Three upright ball screws of 5 mm lead raise a load platform together. Each needs a gear at its lower end, driven by one central gear. Heights are measured downward from the lower face of the screw's bearing.

- Shaft end: 20 mm in diameter, ending at 20.5 mm, with a 6 x 6 x 18 mm key.
- The bearing's inner ring, 34 mm across its face, must be clamped from below. A 40 mm washer and an M8 screw in the shaft do the pulling.
- The bearing housing surrounds the shaft down to 7 mm, with a 45 mm bore.
- Central gear: module 2, 60 teeth, 20 degree pressure angle, 96 mm away; its teeth span 8 to 22 mm.
- Case floor at 34 mm.
- Torque up to 7 N m at 100 rpm, in grease.
- Needed: 600 a year.

The centre distance fixes the tooth count: 2 × 96 / 2 − 60 = 36. At 7 N m the tooth force is 7 / 0.036 = 194 N. With a 14 mm face and a form factor of 0.38 that bends the tooth at about 18 MPa, so quenched and tempered 42CrMo4 needs no further hardening for strength.

A hub 32 mm across and 8 mm high passes through the housing's bore and bears on the inner ring alone. It also sets the teeth 1 mm below the housing. At 22 mm overall, the gear stands 1.5 mm beyond the shaft's end. The washer therefore pulls on the gear, and through it clamps the bearing.

The blank is turned, its keyway broached and its teeth hobbed. Moving the mesh by one tooth changes a screw's height by 5 / 36 = 0.14 mm, fine enough to level the platform at assembly.

The model, in build123d:

```python
"""Lift gear, drawn upside down: z = 0 is the lower face of the screw's bearing, and z runs downward from it."""

import collections
import math
from build123d import *

LEAD_IN = 0.5
ShaftEnd = collections.namedtuple("ShaftEnd", "d length key_w key_l seat way")
SCREW_END = ShaftEnd(20, 21, 6, 18, 3.5, 2.8)
MODULE, BACKLASH = 2, 0.1
LIFT_TEETH = 36
LIFT_FACE = 14
LIFT_HUB_H = 8
LIFT_HUB_D = 32
UP = (Align.CENTER, Align.CENTER, Align.MIN)
DOWN = (Align.CENTER, Align.CENTER, Align.MAX)


def holes(places, diameter):
    """Upright holes right through the piece that is being built."""
    with Locations(*places):
        Cylinder(diameter / 2, 1000, mode=Mode.SUBTRACT)


def seats(places, diameter, z, way=1, lead_in=LEAD_IN):
    """Through bores with a lead-in in the face at z; way is -1 for an underside."""
    holes(places, diameter)
    with Locations(*[Location((x, y, z), (0 if way > 0 else 180, 0, 0)) for x, y in places]):
        Cone(diameter / 2 - 1, diameter / 2 + lead_in, 1 + lead_in, align=DOWN, mode=Mode.SUBTRACT)


def gear_outline(teeth):
    """Involute teeth of 20 degrees; one tooth is centred on +x."""
    pressure, pitch = math.radians(20), MODULE * teeth / 2
    base, root, tip = pitch * math.cos(pressure), pitch - 1.25 * MODULE, pitch + MODULE

    def spot(radius, tooth, side):
        roll = math.acos(min(base / radius, 1))
        half = (math.pi * MODULE / 2 - BACKLASH) / (2 * pitch) + math.tan(pressure) - pressure - math.tan(roll) + roll
        turn = 2 * math.pi * tooth / teeth + side * half
        return Vector(radius * math.cos(turn), radius * math.sin(turn))

    edges, start = [], max(base, root)
    for k in range(teeth):
        for side in (-1, 1):
            edges.append(Edge.make_three_point_arc(*[spot(r, k, side) for r in (start, (start + tip) / 2, tip)]))
            if start > root:
                edges.append(Edge.make_line(spot(root, k, side), spot(start, k, side)))
        edges += [Edge.make_line(spot(tip, k, -1), spot(tip, k, 1)), Edge.make_line(spot(root, k, 1), spot(root, k + 1, -1))]
    return Face(Wire(edges))


def keyed_gear(teeth, length, face, hub, end):
    """Its hub is at z = 0; the bore has its keyway toward +x, and a lead-in at both ends."""
    with BuildPart() as gear:
        extrude(Pos(0, 0, length - face) * gear_outline(teeth), face, dir=(0, 0, 1))
        Cylinder(hub / 2, length - face, align=UP)
        seats([(0, 0)], end.d, length)
        seats([(0, 0)], end.d, 0, -1)
        Box(end.d / 2 + end.way, end.key_w, length, align=(Align.MIN, Align.CENTER, Align.MIN), mode=Mode.SUBTRACT)
    return gear.part


LIFT_GEAR_L = LIFT_HUB_H + LIFT_FACE
LIFT_GEAR = (LIFT_TEETH, LIFT_GEAR_L, LIFT_FACE, LIFT_HUB_D, SCREW_END)

result = keyed_gear(*LIFT_GEAR)
```
